A hose arm swings all round on top of a washing robot, and this fixed post carries its bearings and brings its water down at 8 bar. Heights count from the underside of the steel plate that holds it, which is 8 thick with a 32.3 hole and, in its lower 5, four M5 threads evenly spaced on a 48 circle, open from below: two 25 x 47 x 12 bearings start at 16 and 48; a rotary union with a G1/4 stem seats at 64, and is tightened from below, through the post, with a 6 mm hexagon key; and a G1/4 elbow screws in underneath. A snagged hose puts 100 N on the arm 976 from the axis. There is 84 mm between the plate's supports, and 200 are needed a year.

The arm brings 100 x 0.976 = 97.6 N m, and the post sees all of it at the lower bearing. There it is 25 mm across with an 8 mm bore, which gives about 64 MPa. Stainless 303 takes that easily, turns well and needs no coating.

I fit it from below. A flange 62 across and 6 thick bears on the plate's underside with four 5.5 holes, and a 32 mm neck passes the plate with 0.15 a side to centre it. The neck ends at 16 as a shoulder for the lower bearing's inner ring. Both bearings press on to one 25 mm seat, and a groove above the upper one takes a standard circlip.

The 8 mm bore is as much for the key as for the water, since a 6 mm hexagon measures 6.9 over its corners. Both ends are tapped G1/4, 10 deep.

The model, in OpenSCAD:

```openscad
/* Spindle. Carries the boom's bearings; the water runs down its middle. The flange's lower face lies on z = 0, 6 below the plate's underside. */

$fn = 96;
eps = 0.01;

G4 = 13.16;
G4_PITCH = 1.337;
G4_TAP_DRILL = 11.8;
M5_CLEAR = 5.5;
BEARING_6005 = [25, 47, 12];  // ISO 15: bore, outside, width
SEAT = 0.01;
LEAD = 0.5;  // lead-in chamfer of shafts and bores
POINT = 118;  // drill point
LID_TOP = 209;
WATER_BORE = 8;
BOOM_Z = 295;
PEDESTAL_H = 56;
PEDESTAL_T = 3;
DOUBLER = [84, 78, 5];  // the plate's lower layer, welded under its 3 mm top layer
SPINDLE_FLANGE = [62, 6];
SPINDLE_PCD = 48;
SPINDLE_L = 70;
SPINDLE_Z = LID_TOP + PEDESTAL_H - PEDESTAL_T - DOUBLER[2] - SPINDLE_FLANGE[1];
HUB_H = 46;
HUB_RECESS = 1;
HUB_LOW = BOOM_Z - HUB_H / 2;

PORT_THREAD = 9;
SWIVEL_BEARINGS = [HUB_LOW + HUB_RECESS, HUB_LOW + HUB_H - HUB_RECESS - BEARING_6005[2]];
CIRCLIP_Z = SWIVEL_BEARINGS[1] + BEARING_6005[2] - SPINDLE_Z;
CIRCLIP_GROOVE = [23.9, 1.3];  // DIN 471, 25 x 1.2
SHOULDER_D = 32;
SHOULDER_Z = SWIVEL_BEARINGS[0] - SPINDLE_Z;

function drill_depth(pitch, thread) = ceil(thread + 3 * pitch);

// Plain hole, down from the origin.
module hole(d, depth) {
    translate([0, 0, -depth])
        cylinder(d = d, h = depth + eps);
}

// Blind hole that ends in the drill's point.
module drilled(d, depth) {
    rotate_extrude()
        polygon([
            [0, -depth - d / 2 / tan(POINT / 2)],
            [d / 2, -depth],
            [d / 2, eps],
            [0, eps]
        ]);
}

// Blind tapped hole.
module tapped(d, pitch, tap_drill, thread) {
    hole(d, thread);
    drilled(tap_drill, drill_depth(pitch, thread));
}

module spindle_shape() {
    flange_r = SPINDLE_FLANGE[0] / 2;
    flange_t = SPINDLE_FLANGE[1];
    shoulder_r = SHOULDER_D / 2;
    seat_r = (BEARING_6005[0] + SEAT) / 2;
    groove_r = CIRCLIP_GROOVE[0] / 2;
    groove_top = CIRCLIP_Z + CIRCLIP_GROOVE[1];

    rotate_extrude()
        polygon([
            [0, 0],
            // flange
            [flange_r - LEAD, 0],
            [flange_r, LEAD],
            [flange_r, flange_t - LEAD],
            [flange_r - LEAD, flange_t],
            // shoulder under the lower bearing
            [shoulder_r, flange_t],
            [shoulder_r, SHOULDER_Z - LEAD],
            [shoulder_r - LEAD, SHOULDER_Z],
            // bearing seat
            [seat_r, SHOULDER_Z],
            [seat_r, CIRCLIP_Z],
            // circlip groove
            [groove_r, CIRCLIP_Z],
            [groove_r, groove_top],
            // upper end
            [seat_r, groove_top],
            [seat_r, SPINDLE_L - LEAD],
            [seat_r - LEAD, SPINDLE_L],
            [0, SPINDLE_L]
        ]);
}

module spindle() {
    difference() {
        spindle_shape();

        // water bore
        translate([0, 0, -eps])
            cylinder(d = WATER_BORE, h = SPINDLE_L + 2 * eps);

        // ports
        translate([0, 0, SPINDLE_L])
            tapped(G4, G4_PITCH, G4_TAP_DRILL, PORT_THREAD + 1);
        rotate([180, 0, 0])
            tapped(G4, G4_PITCH, G4_TAP_DRILL, PORT_THREAD + 1);

        // flange screws
        for (k = [0 : 3])
            rotate([0, 0, 45 + 90 * k])
                translate([SPINDLE_PCD / 2, 0, -eps])
                    cylinder(d = M5_CLEAR, h = SPINDLE_FLANGE[1] + 2 * eps);
    }
}

spindle();
```
